The parallel links of a robot's gripper swing on pins. Each pin passes through a solid knuckle 18.6 mm wide with a 4 mm hole, and through one link on either side. From the knuckle's middle the links lie between 9.4 and 11.9 mm, and each has a bronze bush of 4 mm bore. With 125 N of grip at the very fingertip, the leverage of the links puts about 550 N on one pin, shared by the two links. The links swing slowly through some 63 degrees, in rain, grit and mud. A damaged finger must come off in the field with simple tools. Neighbouring parts pass close by, so the ends should stay within 15 mm of the middle. Each gripper has six, so the year's need is 900.

Each link passes 275 N into the pin, right beside the knuckle. At 3.96 mm diameter that is 22 MPa in shear. With the link's middle 1.35 mm from the knuckle's face, bending adds about 60 MPa. Strength is no problem. Wear in grit is, so the pin is 420 stainless, hardened to 48 HRC and ground where it runs in the bushes.

It slides through with 0.04 mm of play. One end has a 7 mm head, 1.4 mm thick, whose inner face stands at 12 mm, so the link keeps 0.2 mm of side play, 0.1 mm on either side. At the other end a groove, 3.2 mm across and 0.7 mm wide, starts at the same 12 mm and takes a snap-on clip. A screwdriver pops the clip off and the pin pushes out. The ends lie at 13.4 and 14 mm. Head, shank and groove are turned from bar in one go, before hardening.

The part in CadQuery (millimetres):

```python
"""Finger pin."""

import cadquery as cq

LINK_T = 2.5
PALM_Y = 9.3
LINK_Y = PALM_Y + 0.1
PIN_Y = LINK_Y + LINK_T + 0.1
# (diameter, z) along the pin
FINGER_PIN = [(3.96, -14), (3.96, -12.7), (3.2, -12.7), (3.2, -PIN_Y), (3.96, -PIN_Y), (3.96, PIN_Y), (7, PIN_Y), (7, 13.4)]

half_section = [(0, -14), *[(d / 2, z) for d, z in FINGER_PIN], (0, 13.4)]

result = (
    cq.Workplane("XZ")
    .polyline(half_section)
    .close()
    .revolve(360, (0, 0, 0), (0, 1, 0))
    .faces("<Z")
    .edges()
    .chamfer(0.3)
    .faces(">Z")
    .edges()
    .chamfer(0.4)
)
```
